A small air valve needs a stationary insert that holds its seat and guides its moving stem; 40,000 are needed a year. Heights are from the seat's lip, upward. The insert drops into a housing bore of 7.8 mm, rests on a shoulder at 3, and passes a 9.8 bore up to 7; a cover above has an 11.4 bore that narrows to 11 at about 12 and a ceiling at 14.8, with a vent hole at 10.9. The stem has a 6.4 guide and an 8.4 piston on O-rings, moves 1 mm down to open, and pulls a 5 mm rubber disc up against the seat. Clean air at 0.25 to 0.7 MPa arrives round the insert between 4 and 7, must reach the seat through at least 4 mm² past a 2.5 mm stem, and must not leak into the vented space under the piston.

Free-cutting brass C360, turned from bar, gives smooth cylinders for sliding rings. The head and both cylinders are cut in one chucking so that they share an axis; the foot and seat follow in a second.

The seat bore is 3.6 mm. Less the 2.5 mm stem, it leaves 10.2 − 4.9 = 5.3 mm². Its lip is 0.3 mm wide, so a small force seals it. Air enters by a 2.5 mm hole drilled right across a narrowed waist, which gives two inlets.

The step at 7.3 mm, where the 6.4 cylinder ends, stops the stem after its 1 mm stroke. A 0.8 mm breather at 10.9 opens into the gap that the cover's vent drains, and keeps pressure from building under the piston.

Three outer rings separate outlet, supply, vent and pilot air. Each has 0.8 mm of room for a 1 mm cord, a 20% squeeze. The top one sits in an open step under the ceiling. The top diameter is smaller, so that its ring is not squeezed as it passes the vent hole.

The part in CadQuery (millimetres):

```python
"""Poppet sleeve."""

import cadquery as cq

HEIGHT = 70
GROOVE_W = 1.4
GLAND = 0.8
FOOT_BORE, COLLAR_BORE, HEAD_BORE, TOP_BORE = 7.8, 9.8, 11.4, 11  # round each sleeve: two in the body, two in the valve cover
PISTON_BORE, GUIDE_BORE, SEAT_BORE, SEAT_LIP = 8.4, 6.4, 3.6, 0.3
SEAT_Z = 63
SHOULDER_Z = 66
SLEEVE_H, LEDGE_Z, CYLINDER_Z, INLET_Z, INLET_D = 14.7, 10.8, 7.3, 5.2, 2.5
BREATHER_D = 0.8


def groove(r, bore, z, gland=GLAND, width=GROOVE_W):
    """The corners of an O-ring groove at z, on a land of radius r that runs in bore."""
    root, low, high = bore / 2 - gland, z - width / 2, z + width / 2
    return [(r, low), (root, low), (root, high), (r, high)]


FOOT_R, COLLAR_R, HEAD_R, TOP_R = FOOT_BORE / 2 - 0.03, *(d / 2 - 0.08 for d in (COLLAR_BORE, HEAD_BORE, TOP_BORE))
SEAT_R = SEAT_BORE / 2
FOOT_SEAL = 1.6
HEAD_SEAL = 9.2
TOP_SEAL = SLEEVE_H - GROOVE_W / 2
COLLAR = SHOULDER_Z - SEAT_Z
HEAD_Z = HEIGHT - SEAT_Z + 0.3
SLEEVE_FOOT = [(SEAT_R + SEAT_LIP, 0), (SEAT_R + 2 * SEAT_LIP, SEAT_LIP), (FOOT_R - 0.2, SEAT_LIP), (FOOT_R, SEAT_LIP + 0.2)]
SLEEVE_WAIST = [(3, INLET_Z - 1.5), (3, INLET_Z + 1.4)]
SLEEVE_TOP = [(HEAD_R, LEDGE_Z - 0.4), (TOP_R, LEDGE_Z - 0.4), *groove(TOP_R, TOP_BORE, TOP_SEAL)[:3]]
SLEEVE_OUTSIDE = [*SLEEVE_FOOT, *groove(FOOT_R, FOOT_BORE, FOOT_SEAL), (FOOT_R, COLLAR), (COLLAR_R, COLLAR),
                  (COLLAR_R, SLEEVE_WAIST[0][1]), *SLEEVE_WAIST, (COLLAR_R, SLEEVE_WAIST[1][1]), (COLLAR_R, HEAD_Z), (HEAD_R, HEAD_Z),
                  *groove(HEAD_R, HEAD_BORE, HEAD_SEAL), *SLEEVE_TOP]
SLEEVE_INSIDE = [(PISTON_BORE / 2 + 0.15, SLEEVE_H), (PISTON_BORE / 2, SLEEVE_H - 0.5), (PISTON_BORE / 2, LEDGE_Z),
                 (GUIDE_BORE / 2 + 0.2, LEDGE_Z), (GUIDE_BORE / 2, LEDGE_Z - 0.4), (GUIDE_BORE / 2, CYLINDER_Z),
                 (SEAT_R, CYLINDER_Z), (SEAT_R, 0)]

sleeve = (
    cq.Workplane("XZ")
    .polyline(SLEEVE_OUTSIDE + SLEEVE_INSIDE)
    .close()
    .revolve(360, (0, 0, 0), (0, 1, 0))
)

inlet = cq.Workplane("YZ", origin=(0, 0, INLET_Z)).circle(INLET_D / 2).extrude(2 * HEAD_R, both=True)

# breather under the piston, with the drill's point
BREATHER_END = TOP_R - 1.5
breather = (
    cq.Workplane("XZ", origin=(0, 0, LEDGE_Z + 0.1))
    .polyline([(BREATHER_END - 0.3 * BREATHER_D, 0), (BREATHER_END, BREATHER_D / 2),
               (TOP_R + 1.5, BREATHER_D / 2), (TOP_R + 1.5, 0)])
    .close()
    .revolve(360, (0, 0, 0), (1, 0, 0))
)

result = sleeve.cut(inlet).cut(breather)
```
